- One axle for two wheels at a trolley's rear: a roller for the rail and, outboard of it, a wheel for the floor.
- What it carries, measured outwards from the inner end of the stack: a bush welded into a leg, 0–37 mm; the roller's bearings, 20 mm bore, 37–49 and 90–102, with a sleeve between their inner rings, 49–90; a spacer in a second leg, 102–139, with the leg's middle at 122.3; the floor wheel's bush, 24.9 mm outside, 139–209.
- Bushes, sleeve and spacer have 20.25 mm bores. A 5 mm plate supports the last bush at 202–207.
- It goes in from outside. An M10 bolt with a 28 mm washer at the inner end must clamp the whole stack.
- Load: 1.3 kN on the roller, or 1.4 kN on the floor wheel at 170 mm.
- Wet. 40 a year.

The bearings ask for 20 mm, so I check that first. The worse case is the floor wheel, between the second leg and the outer plate: 1,400 × 47.7 × 34.5 / 82.2 = 28 N m, or 36 MPa. C45 has plenty in hand.

The shank is 208 mm long for a stack of 209 mm. Being 1 mm short, it lets the washer bear on the bush, so the bolt clamps bushes, inner rings, sleeve and spacer together and nothing turns on the pin itself.

The head is 30 mm across and 8 mm thick, and covers the last bush's end. Two flats, 24 mm apart, take a spanner while the M10 bolt is tightened. A 3 mm taper at the inner end finds its way through the row of bores.

The pin is tapped, turned on the tailstock, milled for its flats, and zinc-plated. As drawn, the shank misses its fit: it is 19.99 mm, 8 µm of zinc a side makes that 20.006 mm, and the bearings' bores are 19.99–20.00 mm. It must be turned to 19.96–19.97 mm before plating, which leaves it at 19.976–19.986 mm.

The model, in build123d:

```python
"""Rear pin. z runs outwards from the pin's own inner end, which lies 1 mm outboard of the stack's."""

from build123d import *

SIDES = (-1, 1)
UP = (0, 0, 1)
AFT = (0, 1, 0)
RIGHT = (1, 0, 0)
PITCH = {3: 0.5, 4: 0.7, 5: 0.8, 6: 1.0, 8: 1.25, 10: 1.5, 12: 1.75}
RAIL_X = 275
FRAME_X = 400
BUSH_L = 37
WHEEL_L = 80
WHEEL_X = RAIL_X - WHEEL_L / 2
CHEEK_T, PIN_D, PIN_HEAD, PIN_FLATS, PIN_SHORT = 5, 20, (30, 8), 24, 1
BUSH_X = WHEEL_X - BUSH_L
PIN_X = BUSH_X + PIN_SHORT
REAR_HEAD_X = FRAME_X + CHEEK_T + 2
REAR_PIN_L = REAR_HEAD_X - PIN_X


def at(origin, way=UP, x=None):
    """A place whose z points along way."""
    return Plane(origin, x_dir=x or (AFT if way[0] else RIGHT), z_dir=way).location


def turned(outside, inside=()):
    """Half the section of a round piece, from (diameter, z) along its outside and its bore."""
    bore = inside or [(0, outside[0][1]), (0, outside[-1][1])]
    with BuildSketch(mode=Mode.PRIVATE) as section:
        with BuildLine():
            Polyline(*[(d / 2, z) for d, z in [*outside, *bore[::-1]]], close=True)
        make_face()
    return section.sketch


def round_piece(outside, inside=(), taps=()):
    """taps: thread, z of the mouth, and the way into the metal."""
    section = turned(outside, inside)
    with BuildPart() as piece:
        with BuildSketch(Plane.XZ):
            add(section)
        revolve(axis=Axis.Z)
        for d, z, way in taps:
            with Locations(at((0, 0, z), (0, 0, -way))):
                add(tapped(d, 2 * d), mode=Mode.SUBTRACT)
    return piece.part


def tapped(d, depth):
    """A blind tapped hole below z = 0, with its tap drill three pitches deeper."""
    core, floor = round(d - PITCH[d] + 0.049, 1) / 2, depth + 3 * PITCH[d]
    with BuildPart(mode=Mode.PRIVATE) as hole:
        with BuildSketch(Plane.XZ):
            Polygon((0, 0), (0, -floor - 0.6 * core), (core, -floor), (core, -depth), (d / 2, -depth), (d / 2, 0), align=None)
        revolve(axis=Axis.Z)
    return hole.part


def pin_profile(length):
    head, high = PIN_HEAD
    return [(PIN_D - 3, 0), (PIN_D - 0.01, 3), (PIN_D - 0.01, length), (head, length), (head, length + high - 1), (head - 2, length + high)]


REAR_PIN = pin_profile(REAR_PIN_L)
profile = REAR_PIN

with BuildPart() as pin:
    add(round_piece(profile, taps=[(10, 0, 1)]))
    for s in SIDES:
        split(bisect_by=Plane((0, s * PIN_FLATS / 2, 0), z_dir=(0, -s, 0)))

result = pin.part
```
